The soft running surface of a free roller has to complete the round outline of an omni wheel of 127 mm radius; the roller's axis lies 94.5 mm from the wheel's centre. From the roller's middle, its nylon core reaches 28 mm each way, 55 mm across at the middle and 53.2 mm at the ends. At the running surface, the neighbouring rollers leave 33.7 mm each way. Supports and the neighbours' tips enter both ends, so a cone must stay open there, from 49 mm across at 28 mm to 53 mm at 31 mm. Up to 981 N presses on any part of the surface, on floors that may be wet from mopping. 18,000 are needed a year.

To keep the hub level, the outside must be an arc of the wheel's own circle. That makes the roller 65 mm across at the middle and 57.3 mm at its ends, 31 mm out.

I mould it in TPU straight over the core, which bonds the two. A bond alone could peel at the edges, so the tread also hooks 2 mm inward over both ends of the core. Its mouth opens from 49.2 to 53.4 mm, clear of the supports and the neighbours' tips.

The tread is 5 mm thick at the middle. Four grooves, 4.6 mm wide and 2 mm deep, give water somewhere to go. They lie 6.5 and 19.5 mm from the middle on both sides, and the outer ones still leave 1.9 mm over the core. Both edges are rounded to 1 mm. The gate goes into the thickest rib.

CAD program (build123d, mm):

```python
"""B large tread."""

from math import sqrt
from build123d import *

WHEEL_R = 127
B_LARGE_AXIS = 94.5
B_LARGE_END = 31
B_LARGE_GROOVES = (-19.5, -6.5, 6.5, 19.5)
B_GROOVE = (4.6, 2)
B_LARGE_CORE_END = 28
B_LARGE_SKIN = [(26.6, -B_LARGE_CORE_END), (27.5, 0), (26.6, B_LARGE_CORE_END)]
B_MOUTH_R = 26.7
B_CORE_MOUTH_R = 24.6
B_LARGE_LINING = [(B_MOUTH_R, -B_LARGE_END), (B_CORE_MOUTH_R, -B_LARGE_CORE_END), *B_LARGE_SKIN, (B_CORE_MOUTH_R, B_LARGE_CORE_END), (B_MOUTH_R, B_LARGE_END)]


def tread_radius(axis, z):
    return sqrt(WHEEL_R**2 - z**2) - axis


axis = B_LARGE_AXIS
z0 = -B_LARGE_END
z1 = B_LARGE_END
grooves = B_LARGE_GROOVES
groove = B_GROOVE
lining = B_LARGE_LINING
edges = (1, 1)

width, depth = groove
crown = lambda z, down=0: (tread_radius(axis, z) - down, z)
ends = [z0, *[z + side * width / 2 for z in grooves for side in (-1, 1)], z1]
with BuildPart() as rubber:
    with BuildSketch(Plane.XZ) as section:
        with BuildLine():
            for a, b in zip(ends[::2], ends[1::2]):
                ThreePointArc(crown(a), crown((a + b) / 2), crown(b))
            for a, b in zip(ends[1::2], ends[2::2]):
                Polyline(crown(a), crown(a + 0.3 * depth, depth), crown(b - 0.3 * depth, depth), crown(b))
            Polyline(crown(z0), *lining, crown(z1))
        make_face()
        for z, radius in zip((z0, z1), edges):
            fillet(section.vertices().sort_by_distance((*crown(z), 0))[0], radius)
    revolve(axis=Axis.Z)

result = rubber.part
```
